This ring closes the underside of an 18-station tool storage plate and carries its grippers. Radii are from the plate's axis; stations are 20° apart.
- Weight: 50 N a station, from jaws that slide on its upper face.
- Holders with a 63 mm flange pass through it, centred on radius 306. Behind each, a 15 mm dust slot runs inward to radius 240.
- The disc above: rim radius 325, and a recess of radius 155 to stay open.
- Screw heads 8.5 mm across stand 3 mm below the disc, 237 and 265 mm out along each station line and 26 mm either side.
- M6 screws midway between stations, tightened to 8 Nm: cap heads on radii 210 and 251; 90° flat heads, 11.3 to 13.4 mm across, on 304.5, where the disc's threads have 9 mm countersinks to clear the cones.
- Nothing may stand below the ring within 48 mm of a holder's centre.
- Dry wood dust. 50 a year.

The 3 mm that the screw heads stand out settles the sheet: at 3 mm thick they end flush with the underside. Laser cutting makes the whole outline and needs no tooling for 50 a year.

The cap screws settle the material. At 8 Nm each M6 screw pulls with about 6,700 N. The bearing face of a cap head can be as small as 9.4 mm across, which leaves some 31 mm² round a 7 mm hole and presses with about 220 MPa. The smallest flat head bears on some 50 mm² round an 8 mm hole, with 130 MPa. Either is too much for soft aluminium sheet, but cold-rolled stainless 304, with a proof strength of at least 230 MPa, carries both. The countersinks are 13.5 mm across and leave a 0.25 mm land, which is thin but keeps the hole's edge from being sharp.

Pockets of 32.5 mm radius clear the flange by 1 mm a side. Holes of 9.6 mm pass all 72 of the 8.5 mm screw heads at once, and 7 mm holes take the cap screws. The bore is 320 mm, outside the recess. Rim, pockets, slots and bore have 0.3 mm chamfers on both faces.

The part in CadQuery (millimetres):

```python
"""Cover ring."""

from math import atan2, cos, degrees, hypot, radians, sin
import cadquery as cq

STATIONS = 18
INDEX = 360 / STATIONS
TOOTH = INDEX / 2
PITCH_R = 306
POCKET_FLARE = 5
SLOT_W, SLOT_END, SLOT_CORNER = 15, 240, 2
DISC_R = 325
BREAK = 0.3
FORK_ROWS, FORK_SCREW_Y = (237, 265), 26
TIP_SCREW_R = 304.5
COVER_SCREW_R = 251
POINTER_R = 210
FORK_HOLES = [(x, y) for x in FORK_ROWS for y in (-FORK_SCREW_Y, FORK_SCREW_Y)]
COVER_T, COVER_BORE_R, COVER_CORNER = 3, 160, 1
COVER_POCKET_R = 32.5  # clears the 63 flange of HSK-F63
HEAD_ROOM = 9.6  # 9 would not pass all 72 heads of the fork screws when laser cut
COVER_HOLE, COVER_SINK = 7, 13.5  # for M6, ISO 273 coarse and ISO 10642
SINK_HOLE = 8  # the smallest that leaves a land under the countersink


def flared_pocket(pocket_r):
    """One flared pocket, open to the rim."""
    dx, dy = pocket_r * cos(radians(POCKET_FLARE)), pocket_r * sin(radians(POCKET_FLARE))
    side = (PITCH_R - dy, dx)
    mouth = (side[0] + dx, side[1] + dy)
    return (
        cq.Workplane("XY")
        .moveTo(*side)
        .threePointArc((PITCH_R - pocket_r, 0), (side[0], -side[1]))
        .lineTo(mouth[0], -mouth[1])
        .lineTo(*mouth)
        .close()
        .extrude(COVER_T)
    )


def radial_slot(width=SLOT_W):
    """The radial slot behind a pocket."""
    start = SLOT_END + SLOT_W / 2
    return (
        cq.Workplane("XY")
        .moveTo((start + PITCH_R) / 2, 0)
        .slot2D(PITCH_R - start + width, width)
        .extrude(COVER_T)
    )


# pocket and slot, rounded where they meet
station = (
    flared_pocket(COVER_POCKET_R)
    .union(radial_slot())
    .edges("|Z")
    .edges(">>X[1]")
    .fillet(SLOT_CORNER)
)
stations = (
    cq.Workplane("XY")
    .polarArray(0, 0, 360, STATIONS)
    .eachpoint(lambda loc: station.val().moved(loc))
)

cover = (
    cq.Workplane("XY")
    .circle(DISC_R)
    .circle(COVER_BORE_R)
    .extrude(COVER_T)
    .cut(stations)
    .edges("|Z")
    .filter(lambda e: hypot(e.Center().x, e.Center().y) > DISC_R - 1)
    .fillet(COVER_CORNER)
    .faces("|Z")
    .edges()
    .chamfer(BREAK)
)

for x, y in FORK_HOLES:
    cover = (
        cover.faces(">Z")
        .workplane(origin=(0, 0, 0))
        .polarArray(hypot(x, y), degrees(atan2(y, x)), 360, STATIONS)
        .hole(HEAD_ROOM)
    )

for radius in (POINTER_R, COVER_SCREW_R):
    cover = (
        cover.faces(">Z")
        .workplane(origin=(0, 0, 0))
        .polarArray(radius, TOOTH, 360, STATIONS)
        .hole(COVER_HOLE)
    )

result = (
    cover.faces("<Z")
    .workplane(origin=(0, 0, 0))
    .polarArray(TIP_SCREW_R, TOOTH, 360, STATIONS)
    .cskHole(SINK_HOLE, COVER_SINK, 90)
)
```
